Between a gearbox's ring gear and its motor adapter sits a housing that centres both and carries the input hub and its sun gear at 3,000 rpm, on a sealed ball bearing 35 x 62 x 14 whose lower face is 9 mm above the ring gear. The ring gear, 120 mm in diameter, offers a 90 H7 recess, a 5 mm dowel hole at 112.5° and holes for four M6 x 70 bolts at 45°, all on a 102 mm circle; these bolts need 57 mm between head and the thread's mouth, which lies 42 mm below the ring's top. An 80 mm planet cage turns level with that top. The adapter rests 29 mm above it with a 68 H7 bore, four M6 screws at 0° and a dowel at 202.5° on the same circle, and brings 18 N m at peak; 300 sets are built yearly.

This piece decides whether the sun runs central among the planets, so concentricity comes first. I turn it from 6061-T6 bar, 120 mm in diameter and 29 mm between its faces. The bearing seat and the adapter's 68 mm spigot are cut in one chucking, and the 90 mm spigot below from the other end, with the piece held in its bearing seat on soft jaws turned in place: run-out between these two would push the sun off centre. Both spigots are h6, so the dowels only clock the pieces.

The bearing rests on a shoulder with a 54 mm bore and is held by a circlip in a 65 mm groove. Underneath, an 84 mm recess leaves 3 mm above the turning cage.

The long bolts pass down through counterbores 14 mm deep, which sink their heads below the top face so that the adapter can lie flat over them. Its own four screws go into M6 threads, 15 deep, turned 45° from the bolts, where there is solid metal.

The part in FreeCAD (millimetres):

```python
"""Input housing. The ring gear's top face lies at z = 73, and the adapter's side is up."""

import math
import FreeCAD as App
import Part
from FreeCAD import Vector

PITCH = {3: 0.5, 4: 0.7, 5: 0.8, 6: 1, 8: 1.25}  # ISO metric coarse
TAP_DRILL = {3: 2.5, 4: 3.3, 5: 4.2, 6: 5, 8: 6.8}
CLEARANCE = {3: 3.4, 4: 4.5, 5: 5.5, 6: 6.6, 8: 9}
DRILL_POINT = 140
TAP_RUN_OUT = 3  # pitches of drilled hole under a blind thread
REAM_STOCK, REAM_RUN_OUT = 0.2, 1
LEAD_IN = 0.5
SPIGOT_PLAY = 0.01  # h6 in H7: the spigots centre ring gear, sun and motor on the carrier
TIGHT = -0.02
DOWEL_D = 5
DOWEL_L = 16
UPPER_D = 120
INPUT_Z = 73
ADAPTER_Z = 102
ADAPTER_BORE = 68
BOLT_CIRCLE = 102
BEARING_OD = 62
BEARING_W = 14
ABUTMENT_D = 54
INPUT_BEARING_Z = 82
BORE_GROOVE_D = 65
BORE_GROOVE_W = 2.15
SPIGOT_D, SPIGOT_L, ROOM_D, ROOM_Z, ADAPTER_SPIGOT_L = 90, 3, 84, (27, 76), 2.5
BOLT_HEAD, BOLT_SEAT_Z, BOLT_THREAD_L = 11, 88, 15
DOWEL_ANGLE = 22.5


def on_circle(diameter, count, start=0):
    return [(diameter / 2 * math.cos(a), diameter / 2 * math.sin(a)) for a in (math.radians(start + 360 * k / count) for k in range(count))]


BOLT_POINTS = on_circle(BOLT_CIRCLE, 4, 45)
ADAPTER_POINTS = on_circle(BOLT_CIRCLE, 4)
INPUT_DOWEL, ADAPTER_DOWEL = on_circle(BOLT_CIRCLE, 4, DOWEL_ANGLE)[1:3]  # one under each of these pieces, so that it fits one way only


def chamfered(corners):
    """A closed (diameter, z) outline; a third number at a corner chamfers it by that much."""
    points = []
    for k, (d, z, *size) in enumerate(corners):
        if not size:
            points.append((d, z))
            continue
        for other in (corners[k - 1], corners[(k + 1) % len(corners)]):
            share = size[0] / math.hypot((other[0] - d) / 2, other[1] - z)
            points.append((d + (other[0] - d) * share, z + (other[1] - z) * share))
    return points


def half_section(corners):
    """The face of a turned piece, to be revolved about z."""
    points = [Vector(d / 2, 0, z) for d, z in chamfered(corners)]
    return Part.Face(Part.makePolygon(points + [points[0]]))


def point_length(d):
    return d / 2 / math.tan(math.radians(DRILL_POINT / 2))


def stepped_hole(d, depth, drill, drill_depth, lead=0):
    """A blind hole down from z = 0: d to its depth, then the drill's own size and point."""
    mouth = [(d + 2 * lead, 0), (d, -lead)] if lead else [(d, 0)]
    section = half_section([(0, 0), *mouth, (d, -depth), (drill, -depth), (drill, -drill_depth), (0, -drill_depth - point_length(drill))])
    return section.revolve(Vector(0, 0, 0), Vector(0, 0, 1), 360)


def tapped_hole(m, depth):
    return stepped_hole(m, depth, TAP_DRILL[m], depth + TAP_RUN_OUT * PITCH[m])


def dowel_hole(d, pin_depth, fit):
    return stepped_hole(d + fit, pin_depth + REAM_RUN_OUT, d - REAM_STOCK, pin_depth + 2 * REAM_RUN_OUT, LEAD_IN)


def bore_groove(z):
    return [(BEARING_OD, z + BORE_GROOVE_W), (BORE_GROOVE_D, z + BORE_GROOVE_W), (BORE_GROOVE_D, z), (BEARING_OD, z)]


INPUT_HOUSING = [
    (ROOM_D, INPUT_Z - SPIGOT_L, LEAD_IN), (SPIGOT_D - SPIGOT_PLAY, INPUT_Z - SPIGOT_L, LEAD_IN), (SPIGOT_D - SPIGOT_PLAY, INPUT_Z), (UPPER_D, INPUT_Z, LEAD_IN),
    (UPPER_D, ADAPTER_Z, LEAD_IN), (ADAPTER_BORE - SPIGOT_PLAY, ADAPTER_Z), (ADAPTER_BORE - SPIGOT_PLAY, ADAPTER_Z + ADAPTER_SPIGOT_L, LEAD_IN),
    (BEARING_OD, ADAPTER_Z + ADAPTER_SPIGOT_L, LEAD_IN), *bore_groove(INPUT_BEARING_Z + BEARING_W), (BEARING_OD, INPUT_BEARING_Z),
    (ABUTMENT_D, INPUT_BEARING_Z, LEAD_IN), (ABUTMENT_D, ROOM_Z[1], LEAD_IN), (ROOM_D, ROOM_Z[1])]

housing = half_section(INPUT_HOUSING).revolve(Vector(0, 0, 0), Vector(0, 0, 1), 360)

holes = []
for x, y in BOLT_POINTS:
    shank = Part.makeCylinder(CLEARANCE[6] / 2, ADAPTER_Z - INPUT_Z + SPIGOT_L, Vector(x, y, INPUT_Z - SPIGOT_L))
    head = Part.makeCylinder(BOLT_HEAD / 2, ADAPTER_Z - BOLT_SEAT_Z, Vector(x, y, BOLT_SEAT_Z))
    holes.append(shank.fuse(head))
for x, y in ADAPTER_POINTS:
    holes.append(tapped_hole(6, BOLT_THREAD_L).translated(Vector(x, y, ADAPTER_Z)))
dowel = dowel_hole(DOWEL_D, DOWEL_L / 2, TIGHT)
holes.append(dowel.translated(Vector(*ADAPTER_DOWEL, ADAPTER_Z)))
holes.append(dowel.rotated(Vector(0, 0, 0), Vector(1, 0, 0), 180).translated(Vector(*INPUT_DOWEL, INPUT_Z)))

result = housing.cut(holes)
Part.show(result)
```
